In a dial gauge's movement, a small sprung wheel takes the backlash out of the gears. This part is its shaft. Heights run from the lower jewel's upper face.

- Two sapphire jewels, 2.5 mm outside, 1 mm thick, with 1.0 mm holes, face each other 3.5 mm apart. Each is set in a 1.5 mm brass plate, and the shaft may not come through either plate.
- The wheel's hub has a 2.0 mm bore and is 2.7 mm long. Its underside must sit at 0.5 mm.
- The shaft swings through about 90°. The hairspring acts on the wheel's hub, so the shaft carries only the wheel's weight and a side load of about 0.03 N from its teeth.
- Friction must be as low as possible, with only a trace of oil.
- Yearly need: 3,000.

Low friction asks for small, hard, smooth pivots. I turn the shaft from stainless steel 420, harden it and grind it.

The pivots are 0.97 mm in diameter, which gives 0.03 mm of play, and 1.2 mm long, so they pass the jewels but stay inside the plates. The shoulders stand 3.4 mm apart and leave 0.1 mm of end play. They are only 1.6 mm in diameter, so they rub on sapphire and never on the brass around it.

A 2.6 mm collar starts 0.2 mm above the jewel and ends at 0.5 mm, where the wheel sits. The seat above it is 2.02 mm, a 0.02 mm press. It ends in a short cone down to the upper shoulder, which leads the wheel on straight.

CAD program (build123d, mm):

```python
"""Take-up arbor."""

from math import acos, cos, degrees, pi, radians, sin, tan
from build123d import *

FINE_PRESS = 0.02
PLAY = 0.03
EDGE = 0.2
LEAD = 0.15
MODULE, BACKLASH, PRESSURE_ANGLE = 0.3, 0.02, 25
PLATE_GAP = 3.5
PIVOT_D = 1
PIVOT_L = 1.2
THRUST_D = 1.6
ARBOR_COLLAR = 2.6
END_SHAKE = 0.1
FLANGE_T = 0.5
SEAT_D = 2
ARBOR_L = PLATE_GAP - END_SHAKE


def polar(r, angle):
    return r * cos(radians(angle)), r * sin(radians(angle))


def turned(*corners):
    """A body of revolution about z, from the (diameter, z) corners of its section."""
    with BuildPart() as body:
        with BuildSketch(Plane.XZ):
            Polygon(*[(d / 2, z) for d, z in corners], align=None)
        revolve(axis=Axis.Z)
    return body.part


def gear(teeth):
    """The outline of an involute gear, with a tooth on +x."""
    pitch = MODULE * teeth / 2
    base, root, tip = pitch * cos(radians(PRESSURE_ANGLE)), pitch - 1.25 * MODULE, pitch + MODULE

    def involute(r):
        angle = acos(min(base / r, 1))
        return degrees(tan(angle) - angle)

    start, step = max(base, root), 360 / teeth
    half = degrees((pi * MODULE / 2 - BACKLASH) / 2 / pitch) + involute(pitch)
    flank = [(r, half - involute(r)) for r in (start, (start + tip) / 2, tip)]
    foot, land = flank[0][1], flank[2][1]
    with BuildSketch() as outline:
        with BuildLine():
            for at in (k * step for k in range(teeth)):
                for side in (-1, 1):
                    ThreePointArc(*[polar(r, at + side * a) for r, a in flank])
                    if root < start:
                        Line(polar(root, at + side * foot), polar(start, at + side * foot))
                Line(polar(tip, at - land), polar(tip, at + land))
                Line(polar(root, at + foot), polar(root, at + step - foot))
        make_face()
    return outline.sketch


PIVOT = PIVOT_D - PLAY
SEAT = SEAT_D + FINE_PRESS
WHEEL_END = [(ARBOR_COLLAR, FLANGE_T), (SEAT, FLANGE_T), (SEAT, ARBOR_L - 2 * EDGE), (THRUST_D, ARBOR_L),
             (PIVOT, ARBOR_L), (PIVOT, ARBOR_L + PIVOT_L - LEAD), (PIVOT - 2 * LEAD, ARBOR_L + PIVOT_L)]
corners = WHEEL_END
foot = 0
teeth = 0
width = 0

end, shoulder = foot - PIVOT_L, foot + EDGE
with BuildPart() as shaft:
    add(turned((0, end), (PIVOT - 2 * LEAD, end), (PIVOT, end + LEAD), (PIVOT, foot), (THRUST_D, foot), (THRUST_D, shoulder), (corners[0][0], shoulder), *corners, (0, corners[-1][1])))
    if teeth:
        with BuildSketch(Plane.XY.offset(shoulder)):
            add(gear(teeth))
        extrude(amount=width)

result = shaft.part
```
